Six joints of a robot's arms are forks that straddle a box-shaped servo. One leg of the fork is driven by the servo's horn. The other needs a pivot on the servo's back, which is this part.

Heights are from the servo's rear face:
- The rear face is 54 mm square, with a central recess of 12 mm diameter, 3 mm deep, and four M3 threads, 7.5 mm deep, on a 30 mm circle.
- The fork leg's inner face runs at 6 mm. It holds a ball bearing of 17 × 26 × 5 mm, flush with that face, whose outer ring is pressed in.
- The bearing must be free to shift along the pivot, as the horn already fixes the fork sideways.
- Radial load: about 600 N, from 80 N m across the 132 mm between the fork's legs.
- The joint swings to and fro; it never spins.
- 12 a year.

A flange with a stub does it, turned in two chuckings with the bolt circle drilled on the mill. The bearing's ring slides on the stub and may creep under a swinging load, so I choose stainless steel 303 over aluminium, which would wear there.

The stub is 16.97 mm, which gives the ring 0.03 mm of play. Its shoulder stops at 5.5 mm, half a millimetre short of the bearing, so the fork can find its own place sideways.

The flange is 40 mm across and 5 mm thick, which leaves 1 mm to the moving fork leg. The M3 heads must stay under that, so they sink 3 mm and bear on the remaining 2 mm. An 11.96 mm spigot centres the pin in the servo.

An 8 mm bore runs through. With 600 N acting 3 mm from the shoulder, the stub sees only about 4 MPa.

The model, in CadQuery:

```python
"""Idler pin."""

from math import cos, radians, sin
import cadquery as cq

M3_CLEAR, M3_COUNTERBORE = 3.4, 6.2
LEAD_IN = 0.5
PLAY = 0.04
FLOAT = 0.03
END_FLOAT = 0.5
B6803_BORE, B6803_WIDTH = 17, 5
STUB_6803 = B6803_BORE - FLOAT


def ring(circle, count, start=0):
    return [(circle / 2 * cos(radians(start + k * 360 / count)), circle / 2 * sin(radians(start + k * 360 / count))) for k in range(count)]


SERVO_20_PILOT = 12
IDLER_D, IDLER_T, IDLER_GAP, IDLER_SCREWS = 40, 5, 6, ring(30, 4, 45)


def revolved(profile):
    """Turns (diameter, z) corners about the z axis."""
    return (
        cq.Workplane("XZ")
        .polyline([(d / 2, z) for d, z in profile])
        .close()
        .revolve(360, (0, 0), (0, 1))
    )


stub, spigot, end = STUB_6803, SERVO_20_PILOT - PLAY, IDLER_GAP + B6803_WIDTH
p = revolved([(8, -2), (spigot - 1, -2), (spigot, -1.5), (spigot, 0), (IDLER_D, 0), (IDLER_D, IDLER_T), (stub + 2.5, IDLER_T), (stub + 2.5, IDLER_GAP - END_FLOAT),
              (stub, IDLER_GAP - END_FLOAT), (stub, end - LEAD_IN), (stub - 2 * LEAD_IN, end), (8, end)])

result = (
    p.copyWorkplane(cq.Workplane("XY", origin=(0, 0, IDLER_T)))
    .pushPoints(IDLER_SCREWS)
    .cboreHole(M3_CLEAR, M3_COUNTERBORE, 3, IDLER_T)
)
```
